Between propeller and shaft of a drone motor, this part passes on 245 N of lift, 9.5 N m of torque and a 25 N m knock, and it carries the magnet ring; 1,500 are made a year. Heights are in mm from the motor's foot: the shaft offers an 11.98 spigot and a 32 flange whose top, at 39.5, has M4 threads on a 24 circle at 45°, while the propeller sits at 50 with four M4 screws on a 31 circle at 0° and 90°. A steel ring, 106 inside and 110 outside, reaches up to 31 and holds 42 magnets, 6.4 wide, that end at 29; the coils below reach 33.9 and must breathe upward, into a cover held by six M3 screws on a 72 circle, at -10 to 40 °C.

The magnets clear the core only if ring and shaft share an axis, so the bore and the ring's seat are turned in one chucking. 6061-T6 keeps the spinning mass low.

The ring is pressed on a seat of 106.08. Aluminium inside steel tightens when warm; 30 K of cooling takes back only 106 × 11e-6 × 30 = 0.035 of the 0.08. In the seat's lower edge, 42 notches 6.5 wide space the magnets.

A web 3 thick starts at 35, which clears the coils by 1.1. Six windows from radius 26 to 48 let the air through. The spokes between them are 9 wide and hold the cover's M3 threads, six turns each.

The hub is 44 across. It takes the shaft's flange in a recess from below, and the M4 heads sink 5 deep from above, so the propeller lies flat. A 1 mm chamfer clears the root of the shaft's spigot.

The part in CadQuery (millimetres):

```python
"""Rotor cap."""

from math import asin, cos, degrees, radians, sin
import cadquery as cq

PITCH = {2.5: 0.45, 3: 0.5, 4: 0.7}
CLEAR = {2.5: 2.9, 3: 3.4, 4: 4.5}
COUNTERBORE = {3: 6, 4: 7.6}
LEAD_IN = 0.5
MOTOR_R = 55
DIAGONALS = (45, 135, 225, 315)
SHAFT_FLANGE_D = 32
HUB_LOW = 39.5
SPIGOT_D = 12
SHEET_T = 0.25
SHEETS = 74
STACK_LOW = 10.5
STACK_H = SHEETS * SHEET_T
STACK_TOP = STACK_LOW + STACK_H
RING_TOP = 31
RING_IN_R = 53
POLES = 42
NOTCH_W = 6.5
NOTCH_H = 2.5
RING_PRESS = 0.08
CAP_IN_R = 51
CAP_RIM_TOP, CAP_GROOVE_R, CAP_GROOVE_W, CAP_BEAD_R, WEB_LOW, WEB_TOP = 35, 53.8, 1.1, 54.6, 35, 38
HUB_R, PROP_SEAT, PROP_BOLT_R, PROP_THREAD = 22, 50, 15.5, 7.5  # propeller seat: 4 x M4 on a 31 circle
HUB_BOLT_R, HUB_SCREW_SEAT = 12, 45
HUB_CHAMFER = 1  # clears the radius at the root of the shaft's spigot
CAP_SPOKES, CAP_SPOKE_W, CAP_VENT_IN, CAP_VENT_OUT, CAP_VENT_CORNER = 6, 9, 26, 48, 4.5
FAN_BOLT_R = 36


def polar(r, angle):
    return r * cos(radians(angle)), r * sin(radians(angle))


HUB_BOLTS = [polar(HUB_BOLT_R, a) for a in DIAGONALS]
PROP_BOLTS = [polar(PROP_BOLT_R, a - 45) for a in DIAGONALS]
FAN_BOLTS = [polar(FAN_BOLT_R, k * 360 / CAP_SPOKES) for k in range(CAP_SPOKES)]


def vent(inner, outer, first, last, spoke, corner):
    """Opening between two radii and two straight spokes."""
    middle = (first + last) / 2
    a_in = degrees(asin(spoke / 2 / inner))
    a_out = degrees(asin(spoke / 2 / outer))
    return (
        cq.Workplane("XY", origin=(0, 0, WEB_LOW))
        .moveTo(*polar(inner, first + a_in))
        .lineTo(*polar(outer, first + a_out))
        .threePointArc(polar(outer, middle), polar(outer, last - a_out))
        .lineTo(*polar(inner, last - a_in))
        .threePointArc(polar(inner, middle), polar(inner, first + a_in))
        .close()
        .extrude(WEB_TOP - WEB_LOW)
        .edges("|Z")
        .fillet(corner)
    )


def cap_vent():
    return vent(CAP_VENT_IN, CAP_VENT_OUT, 0, 360 / CAP_SPOKES, CAP_SPOKE_W, CAP_VENT_CORNER)


spigot, recess, bore, c = RING_IN_R + RING_PRESS / 2, SHAFT_FLANGE_D / 2 + 0.2, SPIGOT_D / 2, LEAD_IN
low, bead = STACK_TOP - NOTCH_H, CAP_RIM_TOP + CAP_GROOVE_W

cap = (
    cq.Workplane("XZ")
    .polyline([
        (bore + HUB_CHAMFER, HUB_LOW), (recess, HUB_LOW), (recess, WEB_LOW), (CAP_IN_R, WEB_LOW), (CAP_IN_R, low), (spigot - c, low), (spigot, low + c),
        (spigot, RING_TOP), (MOTOR_R, RING_TOP), (MOTOR_R, CAP_RIM_TOP), (CAP_GROOVE_R, CAP_RIM_TOP), (CAP_GROOVE_R, bead),
        (CAP_BEAD_R, bead), (CAP_BEAD_R, WEB_TOP - c), (CAP_BEAD_R - c, WEB_TOP), (HUB_R, WEB_TOP), (HUB_R, PROP_SEAT - c),
        (HUB_R - c, PROP_SEAT), (bore, PROP_SEAT), (bore, HUB_LOW + HUB_CHAMFER),
    ])
    .close()
    .revolve(360, (0, 0, 0), (0, 1, 0))
)

opening = cap_vent()
for k in range(CAP_SPOKES):
    cap = cap.cut(opening.rotate((0, 0, 0), (0, 0, 1), k * 360 / CAP_SPOKES))

# notches that space the magnets
notches = (
    cq.Workplane("XY", origin=(0, 0, low))
    .polarArray(RING_IN_R, 0, 360, POLES)
    .rect(8, NOTCH_W)
    .extrude(NOTCH_H)
)
cap = cap.cut(notches)

cap = (
    cap.faces(">Z").workplane(origin=(0, 0, PROP_SEAT))
    .pushPoints(HUB_BOLTS)
    .cboreHole(CLEAR[4], COUNTERBORE[4], PROP_SEAT - HUB_SCREW_SEAT)
)
# blind tapped holes, with the tap drill's run-out
cap = (
    cap.faces(">Z").workplane(origin=(0, 0, PROP_SEAT))
    .pushPoints(PROP_BOLTS)
    .cboreHole(4 - PITCH[4], 4, PROP_THREAD, depth=PROP_THREAD + 3 * PITCH[4])
)
cap = (
    cap.faces(">Z").workplane(origin=(0, 0, PROP_SEAT))
    .pushPoints(FAN_BOLTS)
    .hole(3)
)

result = cap
```
